Small part, 200 a year: the support that holds a dust shield above a camera housing. Each shield stands on two of them, 160 mm apart along the housing.

- The housing is a stainless tube of 114 mm diameter.
- The shield's underside lies 83 mm above the tube's axis. There it has a flat strip only 12 mm wide, in 2 mm sheet, with a 5.5 mm hole over each support.
- The shield weighs 0.75 kg. Its centre of mass lies 18.5 mm ahead of the middle between the supports, so shocks of 3 g put up to 14 N on the front one, from any side.
- The shield comes off for cleaning. The tube's wall is flameproof and may not be pierced.

It is wet and dusty out there, and the head is hosed down.

The tube may not be drilled, so the post is welded on and the thread goes into the post. It is a plain pin of 304, like the tube, turned and parted off the bar in one go.

- **Length:** 83 - 57 = 26 mm.
- **Diameter:** 10 mm. That fits under the 12 mm flat and leaves 2.5 mm of wall round an M5 thread. Strength doesn't decide it: 14 N at the top bends the root to 4 MPa.
- **Foot:** cut square. On a 114 mm tube the gap under its edge is only 0.2 mm, which the weld fills, so it needs no saddle.
- **Thread:** M5, 10 mm deep and blind. The drill stops about 13 mm above the tube.

A 0.5 mm chamfer breaks the top edge. One M5 screw per post then frees the shield.

The part in build123d (millimetres):

```python
"""Shield post. Z points up from its foot, which stands on the tube, 57 mm above the tube's axis."""

import math
from functools import cache
from build123d import *

PITCH = {3: 0.5, 4: 0.7, 5: 0.8, 6: 1, 8: 1.25, 10: 1.5, 12: 1.75}
TAP_DRILL = {3: 2.5, 4: 3.3, 5: 4.2, 6: 5, 8: 6.8, 10: 8.5, 12: 10.2}
DRILL_POINT = 140
TAP_DEPTH = {"charger": 14, "frame": 10, "panel": 13, "gearbox cap": 16, "guard": 5, "carrier": 10, "axle": 24, "idler": 27, "foot": 10, "sleeve": 11, "ring": 12, "switch": 7,
             "pod flange": 7.5, "sled": 6.5, "post": 10, "lamp": 10, "gland": 15, "filler": 12}
POD_D = 114
SHIELD_H = 83
POST_D = 10
LOW, HIGH = (Align.CENTER, Align.CENTER, Align.MIN), (Align.CENTER, Align.CENTER, Align.MAX)


def turned(*corners, mode=Mode.ADD):
    """Revolves a half section about Z. A corner is (diameter, z) or (diameter, z, chamfer)."""
    with BuildSketch(Plane.XZ) as section:
        with BuildLine():
            Polyline([(c[0] / 2, c[1]) for c in corners], close=True)
        make_face()
        for d, z, size in (c for c in corners if len(c) == 3):
            chamfer(section.vertices().sort_by_distance((d / 2, z, 0))[0], size)
    revolve(section.sketch, Axis.Z, mode=mode)


def disc(d, z0, z1, mode=Mode.ADD):
    """A cylinder from z0 to z1 at each current place."""
    with Locations((0, 0, min(z0, z1))):
        Cylinder(d / 2, abs(z1 - z0), align=LOW, mode=mode)


def bore(d, z0, z1):
    disc(d, z0, z1, Mode.SUBTRACT)


def tapped(size, depth, pitch=None):
    """A blind tapped hole down from each current place, drilled three pitches deeper."""
    drill, floor = size - pitch if pitch else TAP_DRILL[size], depth + 3 * (pitch or PITCH[size])
    bore(size, 0, -depth)
    bore(drill, 0, -floor)
    with Locations((0, 0, -floor)):
        Cone(0, drill / 2, drill / 2 / math.tan(math.radians(DRILL_POINT / 2)), align=HIGH, mode=Mode.SUBTRACT)


@cache
def make_shield_post():
    length = SHIELD_H - POD_D / 2
    with BuildPart() as post:
        turned((0, 0), (POST_D, 0), (POST_D, length, 0.5), (0, length))
        with Locations((0, 0, length)):
            tapped(5, TAP_DEPTH["post"])
    return post.part


result = make_shield_post()
```
